A plastic end panel on a warehouse vehicle has to be held to the chassis without a screw showing outside. Four of these do it for each of two panels, so 8,000 are needed a year.

From the top of a chassis boss (20 mm across, M5 thread in its middle):

- the panel's inner wall stands 52.8 mm outward at the boss's height;
- the wall leans inward by 2.5° as it rises, and is curved in plan with a radius of about 650 mm;
- the panel's lower edge is 4 mm above the boss, and its wall is free of other parts for 38 mm above that.

Someone may strike the stop button on the panel. This part's share is 50 N, level, 79 mm above the boss. The panel must come off for service and go back to the same place.

No screw may show outside, so the part is bonded to the panel and screwed to the boss from above: an angle of 5052 sheet, laser cut and bent.

The blow sets the thickness. 50 N at 79 mm is 4 N m. Across the 5.5 mm screw hole, a strip 30 mm wide and 3.04 thick then sees about 105 MPa, within this alloy's yield of some 190. At 1.9 mm it would be near 270.

The leg leans 2.5° with the wall and rises 34 mm. Above the panel's edge and the bend, that leaves some 27 × 30 mm of flat to bond. It stands 0.25 mm off the wall, because the curve falls away by 0.17 mm over half the width and the adhesive must fill that. The foot reaches 10 mm beyond the screw, to the edge of the boss.

The part in FreeCAD (millimetres):

```python
"""Panel cleat."""

import math
import FreeCAD as App
import Part
from FreeCAD import Vector

END_R = 660  # outer radius of the vehicle's end, in plan, at HEM above the floor
HEM = 28
DRAFT = 2.5
WALL = 4
LEAN = math.tan(math.radians(DRAFT))
CLEAT_R = 600
CLEAT_W = 30
CLEAT_H = 34
CLEAT_Z = 101
PANEL_CLEAT_T = 3.04


CLEAR = {3: 3.4, 4: 4.5, 5: 5.5, 6: 6.6, 8: 9, 10: 11, 12: 13.5}


def end_radius(z, wall=0):
    return END_R - wall - (z - HEM) * LEAN


def angle_strip(foot, leg, width, t, lean=0):
    """Bent sheet: the foot lies on z = 0 toward -x, and the leg's outer face rises from the origin, leaning over the foot."""
    a = math.radians(lean)
    tip = Vector(-leg * math.sin(a), 0, leg * math.cos(a))
    inside = tip - Vector(t * math.cos(a), 0, t * math.sin(a))
    outer_corner = Vector(0, 0, 0)
    inner_corner = Vector(-t / math.tan(math.radians(45 - lean / 2)), 0, t)
    points = [Vector(-foot, 0, 0), outer_corner, tip, inside, inner_corner, Vector(-foot, 0, t)]
    profile = Part.Face(Part.makePolygon(points + points[:1]))
    profile.translate(Vector(0, width / 2, 0))
    strip = profile.extrude(Vector(0, -width, 0))
    for corner, radius in ((outer_corner, bend_radius(t) + t), (inner_corner, bend_radius(t))):
        bend = [e for e in strip.Edges if e.CenterOfMass.distanceToPoint(corner) < 0.01]
        strip = strip.makeFillet(radius, bend)
    return strip


def bend_radius(t):
    return math.ceil(1.25 * t)


PANEL_CLEAT_OUT = end_radius(CLEAT_Z, WALL) - 0.25
PANEL_CLEAT_FOOT = PANEL_CLEAT_OUT - CLEAT_R + 10

cleat = angle_strip(PANEL_CLEAT_FOOT, CLEAT_H, CLEAT_W, PANEL_CLEAT_T, DRAFT)
hole = Part.makeCylinder(CLEAR[5] / 2, PANEL_CLEAT_T + 2, Vector(CLEAT_R - PANEL_CLEAT_OUT, 0, -1))

result = cleat.cut(hole)
Part.show(result)
```
